Spills through the analyzer's loading port must not reach the mains supply below. Design the tray between them. Datum: x rightward from the mounting plate, y back from the front runner's face, z up from the runner grooves' lower flank.

- Runners: faces at y 0 and 184; grooves 2.4 high, 4.5 deep, x 0 to 84.
- Side plate at x 87.7; with it off, the tray slides out rightward for washing.
- Supply: from y 53 backward, top at z −8.5.
- Drain hose, 12 mm bore, at x 31.2, y 27, runs down through the floor.
- A motor with its lead hangs to z −1, over x 35 to 55. It parks at y 29 to 60 and travels 90 back in use.
- A rubber strip on the mounting plate, x 0 to 5, y 5 to 179, z 3 to 7, throws what runs down the plate into the tray, past the gap beside it.

Keep 12 ml without draining, pass more to the hose, and hold 50 ml if that blocks. 700 a year.

One seamless moulding can't leak at a joint. Polypropylene stands washing, and the flame-retardant grade suits a place above mains.

The pan is 86.7 × 182 mm and 10 mm deep with 2 mm walls. Its underside clears the supply by 0.5 mm, and the moving motor clears its inner floor by 5 mm. Lips 2 mm thick at both ends ride in the grooves.

Ahead of the supply there is room to go deeper, so a sump drops 5 mm more. A stand-pipe rises in it to the level of the main floor: about 14 ml stays, and anything above runs down the pipe. Its spout tapers from 13 to 12.6 mm to stretch the hose.

The left wall must pass under the parked motor on the way out. A notch 3.7 mm deep gives 0.7 mm of clearance. Filled to that notch, the tray holds about 77 ml.

CAD program (build123d, mm):

```python
"""Drip tray. Its rim lies on z = 0; the brief's datum lies at (-11.2, 109, -2) here."""

import math
from build123d import *

RIGHT = (1, 0, 0)
AM_W = 153
AM_X = 4
SIDE_T = 4
AM_IN = AM_W - 2 * SIDE_T
DRAFT = 1
PORT_Y = 194
CART_T = 22
CART_FRONT = -64
CART_REAR = 56
WELLS = 8
WELL_PITCH = 10
WELL_US = [WELL_PITCH * (k - (WELLS - 1) / 2) for k in range(WELLS)]
STATION_Y = PORT_Y - (CART_FRONT + CART_REAR) / 2
PLAY = 0.2
DATUM_IN = -CART_T / 2 - PLAY
HEAD_Y = STATION_Y + WELL_US[0] - 15  # the parked motor's axis
TRAY_X = (DATUM_IN + 0.5, AM_X + AM_IN / 2 - 0.5)
TRAY_Y = (110, 292)
TRAY_H = 10
TRAY_WALL = 2
TRAY_LIP = 5
TRAY_NOTCH = (HEAD_Y - 14, HEAD_Y + 24, 3.7)  # from, to, deep: the left wall passes under the parked colour motor
SUMP_Y, SUMP_H, SUMP_INSET, TRAY_FILLET = 159, 5, 5, 0.8
DRAIN = (20, 136)
DRAIN_BORE = 10
SPOUT_D = 13
SPOUT_L = 9
HANGING = (Align.CENTER, Align.CENTER, Align.MAX)


def span(x0, x1, y0, y1, r=0, mode=Mode.ADD):
    """A rectangle between these limits, in a sketch."""
    with Locations(((x0 + x1) / 2, (y0 + y1) / 2)):
        if r:
            RectangleRounded(abs(x1 - x0), abs(y1 - y0), r, mode=mode)
        else:
            Rectangle(abs(x1 - x0), abs(y1 - y0), mode=mode)


def outline(points, r=0, plane=Plane.XY):
    """The sketch of a polygon, its corners rounded by r."""
    area = sum(a[0] * b[1] - a[1] * b[0] for a, b in zip(points, points[1:] + points[:1]))
    with BuildSketch(plane) as shape:
        Polygon(*(points if area > 0 else points[::-1]), align=None)
        if r:
            fillet(shape.vertices(), r)
    return shape.sketch


def pad(x0, x1, y0, y1, r=0, z=0):
    """The sketch of a rectangle at height z."""
    with BuildSketch(Plane.XY.offset(z)) as shape:
        span(x0, x1, y0, y1, r)
    return shape.sketch


def tray(x0, x1, y0, y1, r, depth, edge):
    """The outer body of a moulded tray whose rim lies on z = 0; a negative depth hangs it below."""
    slope = abs(depth) * math.tan(math.radians(DRAFT))
    with BuildPart() as body:
        loft([pad(x0, x1, y0, y1, r), pad(x0 + slope, x1 - slope, y0 + slope, y1 - slope, r - slope, depth)])
        if edge:
            fillet(body.edges().group_by(Axis.Z)[-1 if depth > 0 else 0], edge)
    return body.part


SUMP_FLOOR = -TRAY_H - SUMP_H


def level_edges(part, z, x0, x1, y0, y1):
    """The edges at height z that lie within these limits."""
    return part.edges().filter_by(lambda e: (b := e.bounding_box()).size.Z < 0.01 and abs(b.min.Z - z) < 0.01
                                  and x0 < b.min.X and b.max.X < x1 and y0 < b.min.Y and b.max.Y < y1)


def pan(wall):
    """The tray with its sump, wall inside its skin."""
    (x0, x1), (y0, y1), inset, floor = TRAY_X, TRAY_Y, SUMP_INSET + wall, wall - TRAY_H
    with BuildPart() as body:
        add(tray(x0 + wall, x1 - wall, y0 + wall, y1 - wall, 5 - wall, floor, 3 - wall))
        add(Pos(0, 0, floor) * tray(x0 + inset, x1 - inset, y0 + inset, SUMP_Y - wall, 5 - wall, -SUMP_H, 3 - wall))
        fillet(level_edges(body, floor, x0 + inset - 1, x1 - inset + 1, y0 + inset - 1, SUMP_Y + 1), TRAY_FILLET + wall)
    return body.part


def round_drain(part, z):
    return level_edges(part, z, *[v + side * SPOUT_D for v in DRAIN for side in (-1, 1)])


def drip_tray_skin():
    with BuildPart() as skin:
        add(pan(0))
        extrude(pad(TRAY_X[0] + 6, TRAY_X[1] - 6, TRAY_Y[0] - TRAY_LIP, TRAY_Y[1] + TRAY_LIP, 3), -TRAY_WALL)  # a lip at each end rides in the runners
        fillet(level_edges(skin, -TRAY_WALL, *TRAY_X, *TRAY_Y).filter_by(Axis.X), TRAY_FILLET)
        with Locations((*DRAIN, SUMP_FLOOR)):
            Cone(SPOUT_D / 2 - 0.2, SPOUT_D / 2, SPOUT_L, align=HANGING)
        fillet(round_drain(skin, SUMP_FLOOR), TRAY_FILLET)
    return skin.part


def tray_notch():
    """The outline of the notch, on the left wall."""
    front, rear, deep = TRAY_NOTCH
    return side_sketch([(front - 1, 2), (front, -deep), (rear, -deep), (rear + 1, 2)], TRAY_X[0], 1)


def side_sketch(points, x, r=0):
    return outline(points, r, Plane.YZ.offset(x))


weir, pipe = TRAY_WALL - TRAY_H, SUMP_H + TRAY_WALL + SPOUT_L
with BuildPart() as drip_tray:
    add(drip_tray_skin())
    add(pan(TRAY_WALL), mode=Mode.SUBTRACT)
    with Locations((*DRAIN, weir)):  # the stand-pipe
        Cone(SPOUT_D / 2 + 0.3, SPOUT_D / 2 + 0.2, SUMP_H, align=HANGING)
        Cone(DRAIN_BORE / 2 - 0.2, DRAIN_BORE / 2 + 0.1, pipe, align=HANGING, mode=Mode.SUBTRACT)
    fillet(round_drain(drip_tray, weir - SUMP_H), TRAY_FILLET)
    extrude(tray_notch(), 2 * TRAY_WALL, dir=RIGHT, mode=Mode.SUBTRACT)

result = drip_tray.part
```
